Each of the two sliding doors on a CNC lathe has a level handle bar, 38 mm high and 22 mm deep, which two of these parts hold 44 mm off the flat door front, 400 mm apart, so that a gloved hand fits behind it. At each place the door has a 9 mm hole, in line with an M8 thread at half the bar's height. Sliding a door takes about 30 N along the bar, 15 N for each part, with oily hands and some coolant about; at 300 lathes a year that makes 1,200 parts.

At 1,200 a year the post should need as little work as possible, so it is a length of extruded bar with one hole.

The section is 34 x 40 mm, with edges rounded to 3 mm that come with the bar. Sawing it to 44 mm sets the handle's distance. A 9 mm hole runs through, 13 mm below the top face, and an M8 screw from inside the door clamps door, post and bar together.

One screw is enough. The hand pulls at the bar's middle, 55 mm from the door, and tips the post with 15 x 55 = 825 N mm. Over half the 34 mm foot this adds only 49 N to the screw. Two screws keep the bar from turning, but a post is kept from turning about its own screw only by friction. Tightened to 8 N m, the M8 screw clamps with about 5,000 N; with a friction of 0.1 at 6 mm from the screw's axis, the two end faces resist 2 x 0.1 x 5,000 x 6 = 6,000 N mm. The pull along the bar is level with the screws and does not turn the posts, so this is ample, but each post must be held upright while its screw is tightened.

6061 aluminium saws and drills quickly. It is anodised, because hands would wear paint off the corners. A jig places the hole.

CAD program (build123d, mm):

```python
"""Handle post."""

from functools import cache
from build123d import *

RIGHT = (1, 0, 0)
BACK = (0, 1, 0)
UP = (0, 0, 1)
ADD = Mode.ADD
CUT = Mode.SUBTRACT
DOOR_FRONT = -102
HANDLE_Y = (-168, -146)
HANDLE_POST_WIDTH = 34
HANDLE_POST_Z = (-27, 13)
WAYS = {"x": RIGHT, "y": BACK, "z": UP}
PLANES = {"x": Plane.YZ, "y": Plane.XZ, "z": Plane.XY}


def both(half, middle=0):
    return middle - half, middle + half


def outline(points):
    """A polygon; a third number rounds that corner."""
    with BuildSketch() as sketch:
        Polygon(*[p[:2] for p in points], align=None)
        for p in points:
            if len(p) > 2 and p[2]:
                fillet(sketch.vertices().sort_by_distance((*p[:2], 0))[0], p[2])
    return sketch.sketch


def windows(middles, width, height, radius=0):
    with BuildSketch() as sketch:
        with Locations(*middles):
            if abs(radius * 2 - height) < 1e-6:
                SlotOverall(width, height)
            elif radius:
                RectangleRounded(width, height, radius)
            else:
                Rectangle(width, height)
    return sketch.sketch


def plan(u, v, radius=0):
    """A rectangle between limits."""
    return windows([(sum(u) / 2, sum(v) / 2)], abs(u[1] - u[0]), abs(v[1] - v[0]), radius)


def prism(axis, span, section, mode=ADD):
    """A sketch or polygon across the axis (x: y, z; y: x, z; z: x, y), extruded over the span."""
    sketch = outline(section) if isinstance(section, list) else section
    start = Pos(Vector(WAYS[axis]) * min(span)) * PLANES[axis].location
    extrude(start * sketch, amount=abs(span[1] - span[0]), dir=WAYS[axis], mode=mode)


def block(x, y, z, mode=ADD, radius=0, axis="z"):
    """A box between limits; radius rounds its edges along the axis."""
    span, u, v = {"x": (x, y, z), "y": (y, x, z), "z": (z, x, y)}[axis]
    prism(axis, span, plan(u, v, radius), mode)


def rounds(axis, span, diameter, middles=((0, 0),), mode=ADD):
    with BuildSketch() as sketch:
        with Locations(*middles):
            Circle(diameter / 2)
    prism(axis, span, sketch.sketch, mode)


def bore(axis, span, diameter, middles=((0, 0),)):
    rounds(axis, span, diameter, middles, CUT)


CLEARANCE = {3: 3.4, 4: 4.5, 5: 5.5, 6: 6.6, 8: 9, 10: 11, 12: 13.5, 16: 17.5}


@cache
def make_handle_post():
    span = (HANDLE_Y[1], DOOR_FRONT)
    with BuildPart() as part:
        block(both(HANDLE_POST_WIDTH / 2), span, HANDLE_POST_Z, radius=3, axis="y")
        bore("y", span, CLEARANCE[8])
    return part.part


result = make_handle_post()
```
